Task: an upswept tip for the left end of a survey drone's wing, to close the panel and cut its tip losses. 40 a year of this hand.

Work in the wing's chord plane, from the panel's end face, with x outboard and y aft.
- Panel end: a cambered 12 % section with a flat underside, nose at y 41, chord 188, skins 1 mm thick. Use the shared section. The panel is hollow for 16 mm inward of its end face.
- A steel hinge wire, 2 mm across, leaves the panel 32 ahead of the trailing edge and 6 above the underside, running 3° forward. It ends 21 outboard of the end face. It must be drawn out outboard with pliers for service.

At 30 m/s the tip feels about 10 N. It flies in sunlight from −10 to 40 °C, and gets knocked in handling.

A tip that curves upward while its chord shrinks has no simple tool direction, so powder-printed PA12 fits. The nylon also takes knocks.

The section starts as the panel's own, so the joint is flush. It then runs 113 mm outboard, rises 117 and tapers from 188 mm chord to 39.

A spigot 15 mm long plugs into the panel's 16 mm of free depth, about 0.24 mm clear of the skins for adhesive. With 10 N on the tip its bond is lightly loaded.

The tip is hollow to 86 mm out, with walls of 1.6 mm that thin to about 1 where it turns upward, and solid beyond, where it is thin. The spigot is hollow too and opens into that room, so loose powder leaves by the end that the panel later hides.

A 2.3 mm hole takes the hinge wire. It opens into a 7 mm recess that leaves the last 6 mm bare for pliers.

In a plain room this recess would break through from about 15 to 23 mm out: at 16 mm out it reaches forward to y 192.6, and the room would run back to y 195.4, an overlap of 2.8 mm. Rain and dust could enter the wing there. So a sleeve of solid nylon 10.2 mm across stands in the room along the wire's line, from the root to about 26 mm out, where the room has risen clear of it. That puts 1.6 mm of wall round the recess.

The part in build123d (millimetres):

```python
"""Left winglet."""

import math
from functools import cache
from build123d import *

GLUE = 0.19
PLAY = 0.3
INCIDENCE = 2
ROOT_CHORD, TIP_CHORD, TIP_SWEEP = 270, 188, 41
JOINT_X = 422
TIP_X = 1164
CAMBER, CAMBER_AT, THICKNESS, FLAT_FROM = 0.04, 0.4, 0.12, 0.15
SKIN, EDGE = 1, 1.2  # wall, and half the blunt trailing edge
WINGLET = [(TIP_X, TIP_SWEEP, TIP_CHORD, 0), (1180, 45, 184, 4), (1200, 66, 168, 18), (1224, 105, 135, 43), (1246, 147, 99, 71), (1264, 186, 66, 97), (1277, 218, 39, 117)]  # x, nose, chord, rise
SPIGOT = 15
AILERON_X = (800, 1136)
AILERON_CHORD = 32
HINGE_H = 6
WIRE_D = 2
AILERON_WIRE = (-177, 217)
GRIP_D = 7
WIRE_ROOM = 1.5  # beyond a wire's point, for the nylon to shrink in the cold
NOSE_H = ROOT_CHORD * math.sin(math.radians(INCIDENCE)) + EDGE
CHORD = Location((0, 0, NOSE_H), (-INCIDENCE, 0, 0))
INSIDE = SKIN + GLUE


def sin(a):
    return math.sin(math.radians(a))


def tan(a):
    return math.tan(math.radians(a))


def at(origin, way=(0, 0, 1), across=None):
    """A place whose z points along way."""
    return Location(Plane(origin, x_dir=across, z_dir=way))


def block(x0, x1, y0, y1, z0, z1):
    return Solid.make_box(x1 - x0, y1 - y0, z1 - z0, Plane((x0, y0, z0)))


def rod(d, start, way, length):
    return Solid.make_cylinder(d / 2, length, Plane(start, z_dir=way))


def spline(points):
    return Edge.make_spline([Vector(p) for p in points], parameters=list(range(len(points))))


def chain(*runs):
    """A closed wire: each run of points is a spline, and straight lines join the runs."""
    edges = []
    for run, after in zip(runs, runs[1:] + runs[:1]):
        if len(run) > 1:
            edges.append(spline(run))
        if (Vector(run[-1]) - Vector(after[0])).length > 1e-6:
            edges.append(Edge.make_line(run[-1], after[0]))
    return Wire(edges)


def naca(s, thickness):
    return 5 * thickness * (0.2969 * math.sqrt(s) - 0.126 * s - 0.3516 * s ** 2 + 0.2843 * s ** 3 - 0.1036 * s ** 4)


def back(s, chord):
    """The wing's upper surface over its chord line, at the fraction s of the chord."""
    reach = CAMBER_AT if s < CAMBER_AT else 1 - CAMBER_AT
    return chord * (CAMBER * (1 - ((s - CAMBER_AT) / reach) ** 2) + naca(s, THICKNESS)) + EDGE * s


def belly(s, chord):
    """The underside: a round nose that runs into a flat."""
    return -(EDGE + chord * (1 - s) * tan(INCIDENCE)) * math.sqrt(1 - (1 - min(s / FLAT_FROM, 1)) ** 2)


def surface(height, nose, chord, inset=0.0, last=1.0, count=20):
    """(y, z) along one side of a section from its nose, moved inward by inset."""
    points = [(nose + inset, 0)]
    for k in range(1, count + 1):
        s = last * (k / count) ** 2
        z = height(s, chord)
        lean = math.atan2(abs(z) - abs(height(s - 1e-6, chord)), 1e-6 * chord)
        points.append((nose + s * chord + inset * math.sin(lean), z - math.copysign(inset, z) * math.cos(lean)))
    return points


def taper(x):
    return (abs(x) - JOINT_X) / (TIP_X - JOINT_X)


def station(t):
    """Nose and chord, from t = 0 in the centre panel to 1 at the winglet."""
    return TIP_SWEEP * t, ROOT_CHORD + (TIP_CHORD - ROOT_CHORD) * t


def under_h(t):
    return (ROOT_CHORD - sum(station(t))) * sin(INCIDENCE)


def foil_runs(nose, chord, inset=0.0, last=1.0):
    """Upper side, and the lower side's nose and far end."""
    return (surface(back, nose, chord, inset, last), surface(belly, nose, chord, inset, FLAT_FROM, 8),
            [(nose + last * chord, belly(last, chord) + inset)])


def core(x, nose, chord, y0, y1, inset, rise=0.0):
    """The room in a section between y0 and y1."""
    ys = [y0 + (y1 - y0) * (k / 10) ** 1.5 for k in range(11)]
    return chain([(x, y, rise + back((y - nose) / chord, chord) - inset) for y in ys],
                 [(x, y, rise + belly((y - nose) / chord, chord) + inset) for y in ys[::-1]])


def aileron_hinge(side):
    """The hinge frame in the wing, x toward the aircraft's left."""
    a, b = [Vector(side * x, sum(station(taper(x))) - AILERON_CHORD, under_h(taper(x)) + HINGE_H) for x in AILERON_X[::side]]
    return at((a + b) / 2, (b - a).cross(Vector(0, 1, 0)), b - a)


def wire_way(ends, bare):
    """The hole for a hinge wire, with a recess that leaves its outer end bare for pliers."""
    return rod(WIRE_D + PLAY, (ends[0] - WIRE_ROOM, 0, 0), (1, 0, 0), ends[1] - ends[0]) + rod(GRIP_D, (ends[1] - bare, 0, 0), (1, 0, 0), 30)


@cache
def make_left_winglet():
    """In the chord plane's frame, from the panel's tip."""
    outer, rooms = [], []
    for x, nose, chord, rise in WINGLET:
        upper, front, rear = foil_runs(nose, chord)
        outer.append(chain(*[[(x - TIP_X, y, z + rise) for y, z in run] for run in (front, rear, upper[::-1])]))
        rooms.append(core(x - TIP_X, nose, chord, nose + 6, nose + 0.85 * chord - 6, 1.6, rise))
    nose, chord = station(1)
    hinge = Pos(-TIP_X, 0, 0) * CHORD.inverse() * aileron_hinge(1)
    with BuildPart() as room:  # a sleeve stands in it, with 1.6 of wall round the wire's recess
        add(Solid.make_loft(rooms) & block(1.4, 86, 0, 300, -20, 130))
        add(hinge * rod(GRIP_D + 2 * 1.6, (AILERON_WIRE[1] - 22, 0, 0), (1, 0, 0), 30), mode=Mode.SUBTRACT)
    with BuildPart() as tip:
        add(Solid.make_loft(outer))
        extrude(Face(core(-SPIGOT, nose, chord, nose + 8, nose + 0.82 * chord, INSIDE + 0.05)), amount=SPIGOT + 0.8, dir=(1, 0, 0))
        add(room.part, mode=Mode.SUBTRACT)
        extrude(Face(core(-SPIGOT - 1, nose, chord, nose + 12, nose + 0.78 * chord, INSIDE + 1.3)), amount=SPIGOT + 2.6, dir=(1, 0, 0), mode=Mode.SUBTRACT)
        add(hinge * wire_way(AILERON_WIRE, 6), mode=Mode.SUBTRACT)
    return tip.part


result = make_left_winglet()
```
